Thirteen cables, 4 to 12 mm thick, rise through the middle of a robot's greased slewing drive and twist by ±163°; this tube keeps them and the grease apart. Measured up from its foot, it is held in a Ø70 bore in the cast base from 0 to 16 mm. Around it a gear and its shaft, with a Ø76 bore, turn at up to 580 rpm as far as 171.5 mm. A 70 × 90 × 10 lip seal in the turret runs on it from 174 to 184 mm, at up to 100°/s, and the turret's Ø74 passage ends at 192 mm. The cables must leave above that without chafing. Build 300 a year.

Two diameters are given by the neighbours, Ø70 at the foot and Ø70 under the seal, so the tube is turned from drawn C45 tube and ground at both places. The foot is 0.09 mm over size and is pressed into the base, which holds it and keeps the grease in without a screw.

Between the two it stays at Ø72, which leaves 2 mm all round in the turning gear's bore. The seal's track is hardened, since a lip and a little dirt would wear a groove into soft steel. Above it the end tapers to Ø66, so the seal slides on without folding its lip.

The bore is 60 mm. The cables fill about a fifth of it and stay free to twist. At 200 mm long, the tube ends 8 mm above the turret's passage, and its mouth is rounded for the cables.

The part in CadQuery (millimetres):

```python
"""J1 cable tube."""

import cadquery as cq

RV1_OUT = 71

J1_TUBE, J1_TUBE_Z = (70, 60), (174, 374)  # cable tube: seats and bore; its ends
TURRET_Z = 261
J1_SEAT = TURRET_Z - RV1_OUT


def cable_tube(d, bore, length, seat, track, grip, taper):
    """A cable tube with a ground press seat at its foot. Its head is a lip seal's hard, ground track, tapered to DIN 3760, with a mouth that is rounded for the cables."""
    raw, tight = d + 2, d + grip
    mouth = 0.3 * (d - taper - bore)
    return (
        cq.Workplane("XZ")
        .moveTo((d - 1) / 2, 0)
        .lineTo(tight / 2, 1.5)
        .lineTo(tight / 2, seat + 1)
        .lineTo(raw / 2, seat + 2)
        .lineTo(raw / 2, length - track - 1)
        .lineTo(d / 2, length - track)
        .lineTo(d / 2, length - 5)
        .lineTo((d - taper) / 2, length)
        .lineTo(bore / 2 + mouth, length)
        .tangentArcPoint((bore / 2, length - mouth), relative=False)
        .lineTo(bore / 2, 0.6)
        .lineTo((bore + 1.2) / 2, 0)
        .close()
        .revolve(360, (0, 0, 0), (0, 1, 0))
    )


result = cable_tube(*J1_TUBE, J1_TUBE_Z[1] - J1_TUBE_Z[0], J1_SEAT - J1_TUBE_Z[0], 30, 0.09, 4)
```
